- Joins a robot's forearm tube to its first wrist joint, and can be undone from outside.
- Datum: the joint's seating face; z runs into the tube.
- Joint: recess Ø71 × 5 deep, rim Ø75. Ten M3 hexagon screws of class 10.9 stand on Ø60, with Ø7 washers, and are tightened with an open spanner. A radial M2.5 screw at z = 2.5 fixes the angle.
- A seam cover, bore Ø71.3, spans z = 5 to 11.2.
- Tube: Ø70 × 4 aluminium, end at z = 18.3; three Ø5.8 holes at z = 33, 120° apart.
- A cable support's M4 screw reaches the tube's inner face at z = 38.5, midway round between two of those holes.
- Four wires pass through, held by a tie mount for a Ø3 hole.
- Angles about z, from the joint's wire way at 0°: hexagon screws at 18° and every 36° on, radial screw at 7.5°, the tube's holes at 90°, 210° and 330°, the cable support's screw at 270°.
- Load: 55 N m in bending or twist, and 150 N.
- 600 a year.

To release the joint without removing its screws, the flange has ten keyholes: Ø7.5 openings that run into 3.4 mm slots over 12°. The washers bridge the slots. Behind the 5.5 mm flange the body narrows to Ø48 for 4 mm, which gives the spanner room. Ten screws at an assumed 3 kN and friction of 0.12 hold 108 N m, twice the load.

Nearly everything is round, so it is turned from 6061; keyholes are milled and pin holes reamed in a jig set by them.

A spigot, Ø61.7 × 30, is bonded into the tube. At 55 N m the glue sees only 0.3 MPa in shear from twist, and at most 0.6 MPa from bending. Three 5 mm pins, pressed into blind holes and potted in the tube's wider ones, lock it should the bond fail. The spigot's wall is 7.5 mm, so 3.5 mm remains under each pin.

The bore is Ø34 for the wires. A Ø5.5 hole clears the cable support's screw, and a Ø3 hole takes the tie mount.

CAD program (FreeCAD, mm):

```python
"""Wrist fitting."""

import math
import FreeCAD as App
import Part
from FreeCAD import Vector

FOREARM = 600.5
port_d, port_x = 75, 46
nose_z = 9.5
# keyhole coupling
flange_d, flange_t, lip, hub_d = 71, 5.5, 5, 48
stud, studs, stud_circle = 3, 10, 60
keyhole_d, twist, lock, fitting_bore = 7.5, 12, 2.5, 34

NECK = 2  # carries the seam cover
LEAD_IN = 0.5
RIM_PLAY = 0.1
DOWEL_FIT = 0.02  # a dowel's hole is reamed so much under where it is pressed in, and so much over where it slips in
BOND = 0.3  # on the diameter of bonded spigots
FORE_D = 70
TUBE_WALL = 4
SPIGOT_L = 30
WRIST_COLLAR_Z = 18
LINK_DOWELS = 3
LINK_DOWEL_DEPTH = 8.1
SPIGOT_WALL = 7.5
MOUNT_HOLE = 3
CORNER_X = 59
CORNER_BAND = 3
FORE_TUBE_L = FOREARM - port_x - WRIST_COLLAR_Z - CORNER_X - CORNER_BAND
SADDLE_AT = (70, 440)
SADDLE_PITCH = 28
PITCH = {2.5: 0.45}
CLEAR = {3: 3.4, 5: 5.5}


def half_section(*points):
    """The half section of a round piece, from (diameter, z) corners.

    A third number breaks that square corner: a chamfer, or a radius if negative.
    """
    corners = [Vector(p[0] / 2, 0, p[1]) for p in points]
    sizes = [p[2] if len(p) == 3 else 0 for p in points]
    count = len(points)
    starts, ends, breaks = [], [], []
    for i, (corner, size) in enumerate(zip(corners, sizes)):
        back = (corners[i - 1] - corner).normalize()
        ahead = (corners[(i + 1) % count] - corner).normalize()
        start, end = corner + back * abs(size), corner + ahead * abs(size)
        starts.append(start)
        ends.append(end)
        if size > 0:
            breaks.append(Part.LineSegment(start, end).toShape())
        elif size < 0:
            middle = corner + (back + ahead) * (-size * (1 - math.sqrt(0.5)))
            breaks.append(Part.Arc(start, middle, end).toShape())
        else:
            breaks.append(None)

    edges = []
    for i in range(count):
        if breaks[i]:
            edges.append(breaks[i])
        edges.append(Part.LineSegment(ends[i], starts[(i + 1) % count]).toShape())
    return Part.Face(Part.Wire(edges))


def at_angle(r, angle, z=0):
    return Vector(r * math.cos(math.radians(angle)), r * math.sin(math.radians(angle)), z)


def drilled(d, depth, r, angle, z):
    """A radial hole, from radius r inward."""
    return Part.makeCylinder(d / 2, depth, at_angle(r, angle, z), at_angle(-1, angle))


def tapped(m, depth, r, angle, z):
    """A blind thread, with the tap drill three pitches deeper."""
    return [drilled(m, depth, r, angle, z), drilled(core_d(m), depth + 3 * PITCH[m], r, angle, z)]


def core_d(m):
    return round(m - PITCH[m] + 0.001, 2 if m <= 3 else 1)


def keyholes():
    holes = []
    r, w = stud_circle / 2, CLEAR[stud] / 2
    for k in range(studs):
        angle = (k + 0.5) * 360 / studs
        middle, end = angle + twist / 2, angle + twist
        slot = Part.Wire([
            Part.Arc(at_angle(r + w, angle), at_angle(r + w, middle), at_angle(r + w, end)).toShape(),
            Part.Arc(at_angle(r + w, end), at_angle(r, end) + at_angle(w, end + 90), at_angle(r - w, end)).toShape(),
            Part.Arc(at_angle(r - w, end), at_angle(r - w, middle), at_angle(r - w, angle)).toShape(),
            Part.Arc(at_angle(r - w, angle), at_angle(r, angle) + at_angle(w, angle - 90), at_angle(r + w, angle)).toShape(),
        ])
        slot = Part.Face(slot).extrude(Vector(0, 0, flange_t))
        keyhole = Part.makeCylinder(keyhole_d / 2, flange_t, at_angle(r, end))
        holes.append(slot.fuse(keyhole).removeSplitter())
    return holes


def fitting_section():
    """A tube's end: keyhole flange, neck, collar, and the spigot that is bonded into the tube."""
    spigot, seat, bore = FORE_D - 2 * TUBE_WALL - BOND, WRIST_COLLAR_Z, fitting_bore
    end, inside = seat + SPIGOT_L, spigot - 2 * SPIGOT_WALL
    rim = flange_d - RIM_PLAY
    return half_section(
        (bore, 0, 1),
        # A keyhole flange and the spanner gap behind it
        (rim, 0, LEAD_IN), (rim, flange_t), (hub_d, flange_t), (hub_d, nose_z),
        (rim, nose_z), (rim, nose_z + NECK), (port_d, nose_z + NECK),
        (port_d, 13), (FORE_D, seat),
        (spigot, seat), (spigot, end, 1), (inside, end, 1), (inside, seat + 4, -2), (bore, seat + 4, 1),
    )


fitting = fitting_section().revolve(Vector(0, 0, 0), Vector(0, 0, 1), 360)
for hole in keyholes():
    fitting = fitting.cut(hole)

# The radial position screw, midway between two keyholes
holes = tapped(lock, 2 * lock, flange_d / 2, 75 / studs, lip / 2)

for k in range(LINK_DOWELS):
    holes.append(drilled(5 - DOWEL_FIT, LINK_DOWEL_DEPTH, FORE_D / 2, 90 + 360 * k / LINK_DOWELS, WRIST_COLLAR_Z + SPIGOT_L / 2))

# On the fitting's bore, in line with the port's wire way
holes.append(Part.makeCylinder(MOUNT_HOLE / 2, 12, Vector(fitting_bore / 2 - 1, 0, (flange_t + nose_z) / 2), Vector(1, 0, 0)))

saddle_z = WRIST_COLLAR_Z + FORE_TUBE_L - SADDLE_AT[1] - SADDLE_PITCH / 2
holes.append(drilled(CLEAR[5], 12, FORE_D / 2, -90, saddle_z))  # clears the cable support's screw

for hole in holes:
    fitting = fitting.cut(hole)

result = fitting.removeSplitter()
Part.show(result)
```
